A heavy robot arm stands on a welded floor plate. This piece is the middle of one half of it. Measure x outward from the robot's turning axis, y across, and height from the foundation.

- Joins its twin along x = 0, and corner plates along y = ±625 mm.
- Carries a steel drum of 753 mm outside radius about the axis, and radial stiffeners 40 mm thick that end at 1,130 mm radius, one every 22.5 degrees from y = 0. All are welded on.
- Two M30 foundation anchors pass at x = 1,246, y = ±248. Each pulls with up to 25 kN.
- A cable clamp with an M12 stud, 18 mm long, stands at x = 40, y = 280.
- The foundation pad ends at x = 1,850.
- Fitters walk and kneel at the outer edge.
- Six pieces a year.

The plate has to spread anchor pull into the stiffeners and weld well on three sides. Structural steel S355, plasma cut, does both without tooling. The three welded edges are drawn square, but must be bevelled first, so that the weld goes right through the 20 mm. It is then dressed flush.

It is 1,500 x 1,250 mm and 20 thick. An anchor lies 256 mm from the nearest stiffener. If that one took the whole 25 kN, the moment would be 6.4 kN m. Spread at 45 degrees over a strip 512 wide, it gives 6.4e6 / (512 x 20² / 6) = 187 MPa, about half the yield.

The anchor holes are 33 mm, so a bolt may stand only 1.5 mm off its place. Bolts cast in beforehand scatter by 3 mm or more, and could miss. The anchors must therefore hang in the holes of the welded floor plate while they are grouted into pockets in the foundation. The clamp's M12 thread goes right through, and 20 mm of plate takes the whole stud. Only the outer edge stays free after welding, so only that edge is broken, by 1 mm on both faces. The anchor holes are broken by 0.5.

CAD program (FreeCAD, mm):

```python
"""Middle plate."""

import math
import FreeCAD as App
import Part
from FreeCAD import Vector

EDGE_BREAK, ROUGH_BREAK = 0.5, 1  # cut edges that a hand meets are broken: between two cut faces, and beside a cast or plasma-cut one
CLEARANCE = {3: 3.4, 6: 6.6, 8: 9, 10: 11, 12: 13.5, 16: 17.5, 20: 22, 24: 26, 30: 33}
PLATE_X = 1500
PLATE_T = 20
PLATE_SEAM = 625  # six plates, butt welded
ANCHOR_R = 1270
GUSSETS = 16
BASE_CLAMP_AT = (40, 280)


def polar(r, angle):
    return r * math.cos(math.radians(angle)), r * math.sin(math.radians(angle))


def evenly(count, first=0):
    return [first + 360 * k / count for k in range(count)]


def revolved(profile):
    """A round body about z from its (radius, z) profile."""
    points = [Vector(r, 0, z) for r, z in profile]
    face = Part.Face(Part.makePolygon(points + points[:1]))
    return face.revolve(Vector(0, 0, 0), Vector(0, 0, 1), 360)


ANCHOR_ANGLES = evenly(GUSSETS, 180 / GUSSETS)

plate = Part.makeBox(PLATE_X, 2 * PLATE_SEAM, PLATE_T, Vector(0, -PLATE_SEAM, 0))

# all but the edges that lie on the planes where it is welded
free_edges = [
    e for e in plate.Edges
    if abs(e.CenterOfMass.x - PLATE_X) < 0.01 and abs(e.CenterOfMass.y) < 0.01
]
plate = plate.makeChamfer(ROUGH_BREAK, free_edges)

# anchor holes, broken at both mouths
r = CLEARANCE[30] / 2
anchor_hole = revolved([
    (0, 0),
    (r + EDGE_BREAK, 0),
    (r, EDGE_BREAK),
    (r, PLATE_T - EDGE_BREAK),
    (r + EDGE_BREAK, PLATE_T),
    (0, PLATE_T),
])
for angle in (ANCHOR_ANGLES[0], ANCHOR_ANGLES[-1]):
    plate = plate.cut(anchor_hole.translated(Vector(*polar(ANCHOR_R, angle), 0)))

# tapped M12 for the clamp
plate = plate.cut(Part.makeCylinder(12 / 2, PLATE_T + 4, Vector(*BASE_CLAMP_AT, -2)))

result = plate
Part.show(result)
```
